A welding torch sits in an aluminium clamp at the end of a robot arm. Stray weld current through that clamp would pit the arm's bearings.

What the part between them must do:
- insulate the torch's round body, Ø34, from the clamp's bore, Ø40, over the clamp's full height of 28 mm;
- fit between the torch's collar, 0.3 mm below the clamp, and the clamp's top;
- let the torch's key through: it is 6 mm wide, runs lengthwise into a keyway in the clamp and, like the torch's body and collar, is of insulating plastic (PA6);
- pass on the grip of two M6 screws, which close the clamp's halves, without creeping when the torch is warm;
- stay on the torch while it is laid into the clamp from the side.

Clamping force and warmth together rule out a soft plastic, which would creep until the torch came loose. Phenolic laminate insulates, stays hard when warm and turns cleanly from tube or rod.

The sleeve is 28 mm long, the clamp's full height, and Ø40 outside with 0.5 mm chamfers. The bore is 33.9, which leaves a wall of 3.05 mm between torch and metal.

One slit, 6.2 mm wide, runs the whole length and does three jobs. It lets the 6 mm key through to the clamp, it lets the sleeve spring over the Ø34 body and hold on by its 0.1 mm undersize, and it lets the clamp close the sleeve on the torch. A closed ring would take up the grip itself. Across the slit there is no laminate, and only the plastic of the torch's body and key keeps the current from the clamp. The slit is milled after turning.

The part in CadQuery (millimetres):

```python
"""Insulating sleeve."""

import cadquery as cq

LEAD_IN = 0.5
CLAMP_T = 28
CLAMP_BORE = 40
SLIT_W = 6.2
SLEEVE_GRIP = 0.1
TORCH_D = 34


def make_sleeve():
    """It keeps the weld current out of the arm, and is slit so that the clamp closes it."""
    slit = (
        cq.Workplane("XY", origin=(-CLAMP_BORE / 2, 0, 0))
        .rect(CLAMP_BORE / 2, SLIT_W)
        .extrude(-CLAMP_T)
    )
    return (
        cq.Workplane("XY")
        .circle(CLAMP_BORE / 2)
        .extrude(-CLAMP_T)
        .faces("|Z")
        .edges()
        .chamfer(LEAD_IN)
        .faces(">Z")
        .workplane(origin=(0, 0, 0))
        .hole(TORCH_D - SLEEVE_GRIP)
        .cut(slit)
    )


result = make_sleeve()
```
